A steel plate that carries a tilting cradle stands above a vehicle's deck, with 117 mm between the facing surfaces. Design the support for its four corners, eight a year. At each corner the plate and the deck have 13.5 mm holes in line, above an M12 thread in a 12 mm steel rail under the deck. The cradle's actuator pushes the plate sideways with up to 6 kN, shared by the four supports. With the cradle upright it can instead lift each front corner with up to 3.3 kN. The plate must not rock.

Each support takes 1.5 kN sideways. Held flat at both ends, it sees 1,500 N × 58.5 mm = 88 N m at each end face. A long M12 screw down the middle can clamp the whole stack, so the support only has to be a stiff spacer with square ends.

I take 40 mm aluminium bar, sawn and faced to 117 mm and drilled through at 13.5 mm, with a recess 20 mm wide and 1 mm deep in each end. With 20 kN in the screw, the end faces stay shut up to 20,000 N × 6.25 mm = 125 N m, which covers the 88 as long as the support is centred on the screw. A 30 mm bar with the same bore and recesses would open at 20,000 N × 5.4 mm = 108 N m, with much less to spare. The 3.3 kN of lift comes when the side push is small, and leaves over 16 kN of clamping. The clamping stress at the end faces is only 21 MPa. No threads or flanges are needed.

The bore does the centring. A plain tube of 20 mm bore could sit 4 mm to one side of the screw, which would load the end faces with 20,000 N × 4 mm = 80 N m and leave only 45 for the 88. The 13.5 mm bore keeps the support within 0.75 mm of centre, which costs 15 N m and leaves 110. The recesses keep the pressure out toward the rim: without them the end faces would open at 20,000 N × 5.57 mm = 111 N m, and only 96 would be left.

The model, in CadQuery:

```python
"""Post."""

import cadquery as cq

HULL_TOP = 380
DECK_T = 8
DECK_Z = HULL_TOP + DECK_T
PEDESTAL_Z = 515
PEDESTAL_T = 10
POST_D = 40
POST_BORE = 13.5
POST_RECESS = (20, 1)  # diameter, depth
POST_L = PEDESTAL_Z - PEDESTAL_T - DECK_Z

post = cq.Workplane("XY").circle(POST_D / 2).circle(POST_BORE / 2).extrude(POST_L)  # it centres the post on its M12 screw

# the ends bear only outside their recesses
recess = cq.Workplane("XY").circle(POST_RECESS[0] / 2).extrude(POST_RECESS[1])
post = post.cut(recess).cut(recess.translate((0, 0, POST_L - POST_RECESS[1])))

result = post
```
